A loading gate on a vacuum chamber is shut from below by an air cylinder. This part joins the cylinder to the blade and carries the upper end of the sealing bellows. Depths count down from the blade's underside, gate shut.
- Blade: hole of 8 mm, 17.5 mm deep; an M5 set screw enters from the side 12 mm above the datum. The blade must find its angle on the seat before it is locked
- Cylinder rod: end face at 61 mm, 16 mm across, thread M10, 14 mm deep
- Bellows: 34 mm outside, 18 mm inside, upper end at 42 mm; air inside, vacuum outside
- Housing: bore of 18 mm from 27 to 37 mm, then 36 mm wide
- Stroke 25 mm down; push 1,178 N, pull 1,057 N
- 40 a year

The border between air and vacuum crosses this part at the bellows' upper end. Stem and collar are therefore turned from one piece of 316LN, and the only seam is the weld to the bellows. The collar is 34 mm across, like the bellows, and 3 mm thick, which leaves 2 mm below the housing's step.

The 16 mm shank has 1 mm all round in housing and bellows. Its lower shoulder bears on the cylinder's rod, so the push does not pass through the M10 thread. The pull does, and the thread must be tightened for it, but a round shank would give a spanner no hold. The shank therefore has two flats, 14 mm across, from 15 to 25 mm below the datum, where a spanner reaches them until the housing goes on.

The upper end is a plain 7.95 mm spigot. A thread there would decide the blade's angle; on the spigot the blade turns until it lies on its seat, and is then locked. The set screw bites into a neck of 6 mm, so its marks stay below the spigot's surface and the blade still comes off. This neck is the thinnest section: if the blade sticks, the full pull gives 1,057 / 28.3 = 37 MPa. The screw holds the neck on one side only, about 3.5 mm off the axis, which adds 1,057 x 3.5 / 21.2 = 175 MPa of bending. Together these 212 MPa are over the 170 MPa at which 316L may yield, so in that steel the neck could bend. The stem is therefore made of 316LN (1.4429), which yields at 280 MPa or more, 1.3 times this stress. It is as low in carbon as 316L, and is welded to the bellows in the same way.

The part in build123d (millimetres):

```python
"""Gate stem, drawn with the gate shut. z counts up; the blade's underside, from which the brief counts down, lies at z = 199."""

from build123d import *

BLADE_Z = 199
SPIGOT_D = 8
SPIGOT_TOP = 215
SPIGOT_NECK_D = 6  # the thinnest section: for its sake the stock is 316LN (1.4429)
SPIGOT_NECK_Z = (208.5, 213.5)
BONNET_Z = 120
GATE_PLATE_Z = 105
STEM_D = 16
STEM_FLATS, STEM_FLATS_Z = 14, (174, 184)  # across the flats, and their heights: a spanner tightens the stem in the cylinder's rod
STEM_COLLAR_T = 3
STEM_BELLOWS = (34, 18, 34)
STEM_FLANGE_T = 3
GATE_CYL_ROD_OUT, GATE_CYL_STUD = 8, 10  # ISO 21287, bore 50: how far its rod stands out when drawn in, and the rod's thread
STROKE = 25
STUD_D, STUD_L, STUD_RELIEF = 8, 12, (1, 2.5)  # a stud's diameter unless another is given (here GATE_CYL_STUD, 10), and its length; depth and width of its relief
CUT = Mode.SUBTRACT
STEM_BELLOWS_Z = BONNET_Z + STEM_FLANGE_T


def disc(d, zs, mode=Mode.ADD, at=((0, 0),), bore=0):
    with BuildSketch(Plane.XY.offset(zs[0])) as plan:
        with Locations(*at):
            Circle(d / 2)
            if bore:
                Circle(bore / 2, mode=CUT)
    extrude(plan.sketch, amount=zs[1] - zs[0], mode=mode)


def stud(shoulder, way, d=STUD_D):
    """A thread with its relief and lead-in, up (1) or down (-1) from a shoulder."""
    r, (deep, width) = d / 2, STUD_RELIEF
    turned([(x, shoulder + way * z) for x, z in ((0, 0), (r - deep, 0), (r - deep, width), (r, width), (r, STUD_L - 1), (r - 1, STUD_L), (0, STUD_L))])


def outline(points, r=0):
    """A polygon whose corners are rounded by r, or by the third number of their point."""
    corners = [tuple(point[:2]) for point in points]
    radii = [point[2] if len(point) > 2 else r for point in points]
    area = sum(a[0] * b[1] - a[1] * b[0] for a, b in zip(corners, [*corners[1:], corners[0]]))
    with BuildSketch() as shape:
        Polygon(*(corners if area > 0 else corners[::-1]), align=None)
        for radius in set(radii) - {0}:
            fillet([shape.vertices().sort_by_distance(corner)[0] for corner, each in zip(corners, radii) if each == radius], radius)
    return shape.sketch


def turned(points, mode=Mode.ADD):
    revolve(Plane.XZ * outline(points), Axis.Z, mode=mode)


low, collar = GATE_PLATE_Z + GATE_CYL_ROD_OUT + STROKE, STEM_BELLOWS_Z + STEM_BELLOWS[2]
with BuildPart() as stem:
    disc(STEM_D, (low, BLADE_Z))
    disc(SPIGOT_D - 0.05, (BLADE_Z, SPIGOT_TOP))
    chamfer(stem.edges().sort_by(Axis.Z)[-1], 0.3)
    disc(SPIGOT_D, SPIGOT_NECK_Z, CUT, bore=SPIGOT_NECK_D)
    stud(low, -1, GATE_CYL_STUD)
    disc(STEM_BELLOWS[0], (collar, collar + STEM_COLLAR_T))
    for side in (-1, 1):
        with Locations((0, side * STEM_FLATS, sum(STEM_FLATS_Z) / 2)):
            Box(STEM_D, STEM_FLATS, STEM_FLATS_Z[1] - STEM_FLATS_Z[0], mode=CUT)

result = stem.part
```
